Needed: 6,000 a year of the link that guides a gripper's fingertip and keeps it parallel. It straddles the gripper's body.

- Lower pivot: two fixed 5 mm stub pins on one line, one on each side of a body 28 mm thick. They end 20.5 from the middle plane.
- Upper pivot, 57.0 mm away: the fingertip's carrier, an eye 14 wide and 6 in radius. It turns on a 5 mm pin that the link holds. At the closed end of the swing, the carrier's arm reaches 9.5 mm down from this pivot, between the link's sides.
- The link swings 47°. When it stands upright, the body and the palm in it reach about 29 mm up from the lower pivot, between the link's sides.
- Full grip pulls on the link with 530 N. Round work can also press against it sideways; take 220 N at mid-length.
- The body's faces are a painted casting, so allow for that.
- Users may want to fit a pad on its sides.

The link is wide at the bottom, where it straddles the body, and narrow at the top, where it holds the carrier. So it is a fork at both ends.

The lower slot is 28.6 mm, which leaves 0.3 beside each cast face. It runs 30.5 mm up from the pivot and so passes over the palm. At the pivot the link is 39 wide, and each ear is 5.2 thick, enough for a lined bush 4 mm long: 530 / (2 × 4 × 5) = 13 MPa. Above that the ears thin to 3.2.

A solid bridge 15.5 mm long joins them. Along it the link narrows to 27, and beyond it is a 14.4 slot for the carrier. Its floor is 11 mm from the upper pivot, 1.5 clear of the carrier's arm. The upper pin is pressed in.

The sideways 220 N bend the thin ears to about 20 MPa, little for 7075. Milling suits the steps and deep slots, and hard anodising protects the sides that work rubs on. Two 2.5 mm holes in each ear can take a pad.

The model, in CadQuery:

```python
"""Inner link. It lies along x, with the lower pivot at the origin and the upper one at +x; the pins run along z."""

from math import dist
import cadquery as cq

TIGHT = 0.02  # off the diameter of holes that grip a dowel, and on that of holes that slide over one
CAST_PLAY = 0.3  # beside faces that stay as cast
BODY_T = 14
LINK_PIVOT, LINK_END = (12.6, 61.5), (50, 104.5)
LINK_L = dist(LINK_PIVOT, LINK_END)
PIVOT_D = 5
EYE_R = 6
TONGUE_W = 14
SIDE_PLAY = 0.2
EYE_BUSH_D = 7
EYE_SEAT = EYE_BUSH_D - TIGHT

INNER_W, INNER_STEPS = 39, ((13, 35), (37, 27))  # its width at the pivot; where it has narrowed, and to what
INNER_HOLES = (18, 27)  # for a pad
INNER_FORKS = [(30.5, -10, 2 * (BODY_T + CAST_PLAY)), (LINK_L - 11, LINK_L + 10, TONGUE_W + 2 * SIDE_PLAY)]

link = (
    cq.Workplane("XY")
    .center(LINK_L / 2, 0)
    .slot2D(LINK_L + 2 * EYE_R, 2 * EYE_R)
    .extrude(INNER_W / 2, both=True)
)

for start, end, gap in INNER_FORKS:
    link = link.cut(cq.Workplane("XY", origin=((start + end) / 2, 0, 0)).box(abs(end - start), 60, gap))

for x, width in INNER_STEPS:
    step = (
        cq.Workplane("XZ")
        .polyline([
            (x - (INNER_W - width) / 2, INNER_W / 2),
            (x, width / 2),
            (LINK_L + 10, width / 2),
            (LINK_L + 10, INNER_W / 2),
        ])
        .close()
        .extrude(10, both=True)
    )
    link = link.cut(step).cut(step.mirror("XY"))

link = (
    link.copyWorkplane(cq.Workplane("XY", origin=(0, 0, INNER_W / 2)))
    .pushPoints([(0, 0)])
    .hole(EYE_SEAT)
    .pushPoints([(LINK_L, 0)])
    .hole(PIVOT_D - TIGHT)
    .pushPoints([(x, 0) for x in INNER_HOLES])
    .hole(2.5)
)

result = link
```
